Please close the underside of the cast base of a floor-mounted handling arm. Cables lie in a loop inside, and glass dust and mop water must stay out. The cover carries nothing but a few kilograms of cable, and nobody opens it in service.

Datum: the base's centre, on its sole. The recess is 3 mm deep and 584 × 644 (x × y). R76 arcs about (±253, ±253) cut its corners away, and an R36 notch about (0, ±285) enters each short side; outward corners are about R21. Only the feet wall it in: elsewhere it is open, since the casting's sides stand at x = 290 and −283 and at y = ±320. Tapped M5 holes wait at (284, ±70), (−276, ±70), (±110, ±314) and (0, ±241).

Four 250 mm floor pads, centred on (±245, ±245), touch the sole. The feet must bear on them, not the cover. The floor is 20 mm below the sole. We need 20 a year.

The cover only keeps dirt out and holds up some cable, so flat sheet is enough. I choose 2 mm DC01, laser cut and painted. A press tool could not pay at 20 a year, and the laser follows the scalloped outline at no extra tooling cost.

Thickness comes from the recess. Two millimetres in a depth of three leaves 1 mm above the pads, so the feet alone carry the arm.

The outline is the recess less 2 mm all round: 580 × 640, with R78 scallops and R38 notches. At the feet, that play takes up the scatter of both edges and their paint. Elsewhere the recess is open: the sheet ends level with the casting's sides, and at the rear it stands out 7 mm, where nothing is in its way. Sealant between sheet and base closes the joint, which is acceptable because the cover stays on.

Ten 5.5 mm holes match the M5 threads. The nearest edge leaves about 3 mm of metal beside a hole, enough for a cover without load. Screw heads 5 mm high end 4 mm below the sole, well clear of the floor and outside the pads.

The model, in OpenSCAD:

```openscad
// Base cover. Bedded in sealant, it is the base's floor and stays on. z = 0 is its underside, 1 mm above the base's sole.

$fn = 240;
eps = 0.01;

CLEAR_5 = 5.5;
FOOT_SPAN = 490;
BASE_X = 290;
BASE_Y = 320;
SCALLOP_R = 78;
NOTCH_R = 38;
NOTCH_Y = 285;
HORN_R = 20;
COVER_T = 2;
COVER_SCREWS = [
    for (p = [[284, 70], [-276, 70], [110, 314], [-110, 314], [0, 241]], v = [-1, 1])
        [p[0], v * p[1]]
];

function polar(length, angle, start = [0, 0]) =
    [start[0] + length * cos(angle), start[1] + length * sin(angle)];

// Direction of the band's straight run from wheel a to wheel b.
function way(a, b) =
    atan2(b[1] - a[1], b[0] - a[0])
    - asin((b[2] - a[2]) / norm([b[0] - a[0], b[1] - a[1]]));

// An angle brought into -180 to 180.
function turn(angle) = (angle + 900) % 360 - 180;

// The face inside a band that runs anticlockwise round [x, y, radius] wheels; it passes inside those of negative radius.
module belt(wheels) {
    n = len(wheels);
    polygon([
        for (i = [0 : n - 1])
            let (
                wheel = wheels[i],
                start = way(wheels[(i + n - 1) % n], wheel),
                sweep = turn(way(wheel, wheels[(i + 1) % n]) - start),
                steps = max(1, ceil(abs(sweep) * $fn / 360))
            )
            for (j = [0 : steps])
                polar(wheel[2], start - 90 + sweep * j / steps, wheel)
    ]);
}

// A plate with a scallop round each foot and a notch in each short side.
module base_outline() {
    foot = FOOT_SPAN / 2;
    x = BASE_X - HORN_R;
    y = BASE_Y - HORN_R;
    quarter = [
        [x, 142, HORN_R],
        [foot + 8, foot + 8, -SCALLOP_R],
        [150, y, HORN_R],
        [66, y, HORN_R]
    ];
    half = concat(
        quarter,
        [[0, NOTCH_Y, -NOTCH_R]],
        [for (i = [3 : -1 : 0]) [-quarter[i][0], quarter[i][1], quarter[i][2]]]
    );
    belt(concat(
        half,
        [for (i = [len(half) - 1 : -1 : 0]) [half[i][0], -half[i][1], half[i][2]]]
    ));
}

difference() {
    linear_extrude(COVER_T)
        base_outline();
    for (spot = COVER_SCREWS)
        translate([spot[0], spot[1], -eps])
            cylinder(d = CLEAR_5, h = COVER_T + 2 * eps);
}
```
